- Connects a scooter's handlebar to its stem; the bar must neither turn nor pull off.
- Datum: the crossbar's axis. The crossbar is a 22 mm tube with a 1.5 mm wall, running straight through.
- The stem tube is 23 mm with a 1.5 mm wall. It comes from below at right angles and ends 12 mm under the datum. It has a keyway 6 mm wide at the rear, with its floor 9 mm from the axis. In front it has a channel 10.2 mm wide, with its floor 5.6 mm from the axis. A toothed strip lies in the channel, reaches 10.2 mm from the axis and ends 14 mm under the datum; the joint shuts in its upper end.
- A soft ring on the stem meets the joint's underside, 44 mm under the datum.
- The grips begin 26.3 mm to each side of the middle.
- Loads: 500 N down, at worst all on one bar end 126 mm out; 200 N fore or aft; 100 N sideways.
- A child's face may hit it, so no sharp edges. 60,000 a year.

Two tubes crossing at right angles, with a key and a rounded outside, suit one moulding in PA6-GF30.

The stem's socket is 32 mm deep and 0.1 mm under the tube's size. With 500 N on one bar end the moment is 63 Nm, and the peak pressure 6M / (d L²) is about 16 MPa. A moulded key stands in the keyway, with 0.1 mm of play at the top and, for draft, 0.7 mm at the mouth; it takes the twist together with the press fit and the rivets.

The crossbar goes through a 21.9 mm bore in a barrel 27 mm across and 47.6 mm wide, which leaves 2.5 mm to each grip. Two blind rivets hold each tube, all set from behind on flat seats, so the front stays smooth. Four blind holes from behind core out the thick corners.

The top is domed and hollow inside, and a raised shield runs over it. The mould opens front and rear, with side cores for the bar and one from below for the stem.

The crossbar's two rivet seats stand 1.2 to 2.7 mm proud on the rider's side, where a square rim could cut a child's face, so their rims are rounded by 0.7 mm. Their bosses are 11 mm across at the root, which leaves a flat of 9 mm for the rivet's 8.4 mm head. In front, a shield that stood proud down to its lower edge would end in a square step of about 1 mm. Its foot therefore lies about 0.2 mm or more under the joint's surface, and the shield rises out of it gradually, with no step.

The part in CadQuery (millimetres):

```python
"""T-joint. The origin is on the crossbar's axis."""

import math
import cadquery as cq

DRAFT = 0.55
SIDES = (1, -1)
TIGHT = 0.1  # of a moulded socket that is pressed on its tube
INNER_D = 23
BAR_D = 22
TUBE_WALL = 1.5
BAR_Z = 624
TEE_W = 47.6
TEE_LOW = -44
RIVET_GRIP = 6
RIVET_HOLE = 4.1
BAR_RIVETS, STEM_RIVETS = (-14, 14), (-21, -36)
INNER_Z, INNER_L = 317, 295
KEY_W = 6
KEY_Y = 9
TEE = [(z, a, -d, 0, d, k, k) for z, a, d, k in [(TEE_LOW, 14.1, 14.1, .56), (-35, 15, 14.2, .56), (-26, 16.6, 14.3, .56), (-18, 18.5, 14.4, .52),
                                                 (-13, 21.3, 14.5, .5), (0, 21.5, 14.8, .72), (9, 21, 14, .66), (14, 19, 11.5, .6),
                                                 (17.5, 15, 7, .56), (18.3, 11, 3.5, .56)]]
# The shield's foot is sunk under the joint's surface, so that it ends in no step
CROWN = [(z, a, -front, 0, rear, .62, .62) for z, a, front, rear in [(-16, 15, 13.4, 13.6), (-8, 16.5, 14.7, 15), (5, 17, 16.5, 15.3),
                                                                     (14, 15.5, 13.5, 12.3), (19.5, 11, 8, 6.8), (22, 3.5, 2.5, 1.3)]]
TEE_CORE_D, TEE_CORES = 3.2, [(15, -6, -15), (13, -3, 14.3)]  # thick corners, cored from behind


def turned(*points, plane="XZ"):
    """The outline of (radius, height) points, turned about the plane's vertical axis."""
    return cq.Workplane(plane).polyline(points).close().revolve(360, (0, 0, 0), (0, 1, 0))


def block(width, length, z0, z1, y=0):
    """A rib or pad, width x length at z0, that narrows toward z1."""
    less = 2 * abs(z1 - z0) * math.tan(math.radians(DRAFT))
    return (
        cq.Workplane("XY", origin=(0, y, z0))
        .rect(width, length)
        .workplane(offset=z1 - z0)
        .rect(width - less, length - less)
        .loft(ruled=True)
    )


def post(d, y0, y1, draft=DRAFT):
    """A boss or cored hole along y, d across at y0, that narrows toward y1."""
    end = d / 2 - abs(y1 - y0) * math.tan(math.radians(draft))
    return turned((0, y0), (d / 2, y0), (end, y1), (0, y1), plane="XY")


def flowing(rows, wall=0, count=22):
    """A smooth body along z; with wall, the room in it."""
    for _ in range(6):
        rows = [rows[0], *([u + t * (v - u) for u, v in zip(a, b)] for a, b in zip(rows, rows[1:]) for t in (.25, .75)), rows[-1]]
    inside = [r for r in rows if rows[0][0] + wall <= r[0] <= rows[-1][0] - wall]
    run = [0]
    for a, b in zip(inside, inside[1:]):
        run.append(run[-1] + math.dist(a[:5], b[:5]))
    sections = []
    for i in range(count):
        s, _, _, mid, _, k_low, k_high = min(zip(run, inside), key=lambda p: abs(p[0] - run[-1] * i / (count - 1)))[1]
        near = [(r, math.sqrt(wall ** 2 - (r[0] - s) ** 2)) for r in rows if abs(r[0] - s) <= wall]
        a, low, high = min(r[1] - w for r, w in near), max(r[2] + w for r, w in near), min(r[4] - w for r, w in near)
        edges = []
        for end, k in [(high, k_high), (low, k_low)]:
            for x in SIDES:
                points = [(x * a, mid, s), (x * a, mid + k * (end - mid), s), (x * k * a, end, s), (0, end, s)]
                edges.append(cq.Edge.makeBezier([cq.Vector(*p) for p in points]))
        sections.append(cq.Wire.assembleEdges(edges))
    return cq.Workplane(obj=cq.Solid.makeLoft(sections))


def tee_socket():
    """The room for the inner tube, with its key, and the cored dome above it."""
    r, ledge = (INNER_D - TIGHT) / 2, INNER_Z + INNER_L - BAR_Z
    room = turned((0, TEE_LOW), (r + 0.4, TEE_LOW), (r, TEE_LOW + 1.5), (r, ledge), (10.5, ledge), (10.2, 12.5), (8.5, 16.5), (4, 18.6), (0, 18.6))
    return room.cut(block(KEY_W + 0.5, 5, 20, TEE_LOW - 1, y=KEY_Y + 2.1))


def rivet_seats():
    return [(x, BAR_D / 2 - TUBE_WALL - 0.4 + RIVET_GRIP, 0) for x in BAR_RIVETS] + [(0, KEY_Y - TUBE_WALL + RIVET_GRIP, z) for z in STEM_RIVETS]


tee = flowing(TEE)

# sunk panels on the neck
panels = (
    cq.Workplane("XZ", origin=(0, 20, 0))
    .spline([(19.5, -19), (10, -26), (5.8, -35), (5.2, TEE_LOW - 1)])
    .lineTo(25, TEE_LOW - 1)
    .lineTo(25, -19)
    .close()
    .extrude(40)
    .mirror("YZ", union=True)
)
tee = tee.cut(panels.cut(flowing([(TEE_LOW - 3, *TEE[0][1:]), *TEE[1:]], wall=0.4)))

# raised shield that runs over the top
shield = (
    cq.Workplane("XZ", origin=(0, 20, 0))
    .spline([(-13.3, 24), (-12.3, 12), (-9.3, -3), (0, -11.5), (9.3, -3), (12.3, 12), (13.3, 24)])
    .close()
    .extrude(40)
)
tee = tee.union(shield.intersect(flowing(CROWN)))

crossbar = turned((0, -TEE_W / 2), (12.8, -TEE_W / 2), (13.5, 0.7 - TEE_W / 2), (13.5, TEE_W / 2 - 0.7), (12.8, TEE_W / 2), (0, TEE_W / 2))
tee = tee.union(crossbar.rotate((0, 0, 0), (0, 1, 0), 90))
tee = tee.cut(tee_socket())

for x, y, z in TEE_CORES:
    for s in SIDES:
        tee = tee.cut(post(TEE_CORE_D, 16, y).translate((s * x, 0, z)))

r = (BAR_D - TIGHT) / 2
bore = turned((0, -TEE_W / 2), (r + 0.3, -TEE_W / 2), (r, 1 - TEE_W / 2), (r, TEE_W / 2 - 1), (r + 0.3, TEE_W / 2), (0, TEE_W / 2))
tee = tee.cut(bore.rotate((0, 0, 0), (0, 1, 0), 90))

for x, seat, z in rivet_seats():
    boss = post(11 if x else 10.6, INNER_D / 2, seat, 5)
    if x:  # the crossbar's seats stand proud, so their rims are rounded
        boss = boss.edges(">Y").fillet(0.7)
    tee = (
        tee.union(boss.translate((x, 0, z)))
        .cut(post(9, seat + 3, seat, 3).translate((x, 0, z)))
        .cut(post(RIVET_HOLE, 5, 20, 0).translate((x, 0, z)))
    )

result = tee
```
